House a camera in a ball that tilts inside a gimbal's yoke. From the ball's centre, x points along the tilt axis, to the right as seen from the front, and y rearward. The yoke's hood has an inner radius of 63 mm and its ears begin at x = ±43.

- Right: the tilt motor's face at x = 43, with three M2.5 threads on a 12 mm radius and wires through its 8 mm bore.
- Left: a carrier disc, 78 mm across and 3 mm thick, outer face at x = −42, with three 2.2 mm tapping screws on a 35.5 mm radius.
- Front: a glass window, 44 × 2 mm, outer face at y = −55.

The camera, 120 g, comes in from the left on the carrier. Set back by 20 mm, it passes within a 32 mm radius; then it moves forward, until its lens is at y = −49. Rain and smoke outside. One a craft, 100 a year.

A ball of 60 mm radius clears the hood by 3 mm at every tilt angle. It is cut flat at x = ±42 for the ears and at y = −55 for the window. The camera weighs little, so a 2 mm wall of sintered PA12 is enough, and printing closes the hollow ball in one piece.

The left side is a 10 mm thick ring with a 65 mm opening, just wide enough for the camera on its way in. A recess of 78.4 × 3 mm centres the carrier flush, and 1.8 mm pilot holes take its screws.

On the right the wall is 4 mm thick. A 36 mm pad stands 1 mm proud to meet the motor, so only the pad touches. It has three 2.9 mm screw holes and a 10 mm hole for the wires.

In front, a 44.3 mm seat, 2 mm deep, holds the glued window flush over a 38 mm opening.

Seated dry, the carrier and the motor's pad would let rain and smoke in, and so would the 10 mm hole round the wires. So the ball is sealed at assembly with a stiff neutral-cure silicone:

- The pad gets a thin film, which stops 3 mm short of the wire hole.
- Once the ball is screwed to the motor, 100 mm of wire are drawn in, enough to plug in the camera while it is still outside. The hole is then filled round the wires from inside, 3 mm deep. Of its 5 mm, 2 mm stay empty before the motor's bore, where silicone would bind the motor.
- The carrier is bedded in a thin film, and its screw and pin holes are closed with silicone too. This glues the carrier in, so a repair of the camera may cost a new ball.

The part in FreeCAD (millimetres):

```python
"""Camera shell."""

import math
import FreeCAD as App
import Part
from FreeCAD import Vector

CLEAR = {2.5: 2.9, 3: 3.4, 4: 4.5, 6: 6.1}
PILOT = {2.2: 1.8, 2.9: 2.4}  # for tapping screws
GM_D, GM_BORE, GM_SCREW_R, GM_GRIP = 40, 8, 12, 5  # gimbal motors
TILT_X = 43
CAMERA_R, CAMERA_X, CAMERA_WALL, WINDOW_Y, WINDOW_D = 60, 42, 2, -55, 44
CARRIER_D = 78
CARRIER_T = 3
CARRIER_SCREW_R = 35.5
OPENING_D = 65
EAST = Vector(1, 0, 0)
WEST = Vector(-1, 0, 0)
SOUTH = Vector(0, -1, 0)


def ring(radius, angles):
    return [(radius * math.cos(math.radians(a)), radius * math.sin(math.radians(a))) for a in angles]


GM_ROTOR_SCREWS = [Vector(TILT_X - GM_GRIP, y, z) for z, y in ring(GM_SCREW_R, (30, 150, 270))]
CARRIER_SCREWS = [Vector(-CAMERA_X, y, z) for y, z in ring(CARRIER_SCREW_R, (60, 180, 300))]


def ball(radius):
    """A sphere with its poles on the x axis."""
    sphere = Part.makeSphere(radius)
    sphere.Placement = App.Placement(
        Vector(0, 0, 0),
        App.Rotation(Vector(0, 1, 0), 90) * App.Rotation(Vector(0, 0, 1), 180),
    )
    return sphere


def block(x, y, z):
    """A box between pairs of limits."""
    return Part.makeBox(x[1] - x[0], y[1] - y[0], z[1] - z[0], Vector(x[0], y[0], z[0]))


def span(width, centre=0):
    return centre - width / 2, centre + width / 2


def peg(place, up, d, length):
    """A cylinder that hangs from its place, with the head's side toward up."""
    return Part.makeCylinder(d / 2, length, place, up * -1)


shell = ball(CAMERA_R).common(block(span(2 * CAMERA_X), (WINDOW_Y, 70), span(140)))
shell = shell.cut(
    ball(CAMERA_R - CAMERA_WALL).common(
        block((10 - CAMERA_X, TILT_X - GM_GRIP), (WINDOW_Y + 4, 70), span(140))
    )
)

tilt = Vector(TILT_X, 0, 0)
carrier = Vector(-CAMERA_X, 0, 0)
window = Vector(0, WINDOW_Y, 0)

shell = shell.fuse(peg(tilt, EAST, GM_D - 4, 2)).removeSplitter()

holes = [
    peg(carrier, WEST, CARRIER_D + 0.4, CARRIER_T),
    peg(carrier, WEST, OPENING_D, 11),
]
holes += [peg(p, WEST, PILOT[2.2], 10.5) for p in CARRIER_SCREWS]
holes += [
    peg(window, SOUTH, WINDOW_D + 0.3, 2),
    peg(window, SOUTH, WINDOW_D - 6, 6),
    peg(tilt, EAST, GM_BORE + 2, 6),  # for the wires; sealed round them from inside, 3 deep
]
holes += [peg(p, WEST, CLEAR[2.5], GM_GRIP) for p in GM_ROTOR_SCREWS]
for hole in holes:
    shell = shell.cut(hole)

result = shell.removeSplitter()
Part.show(result)
```
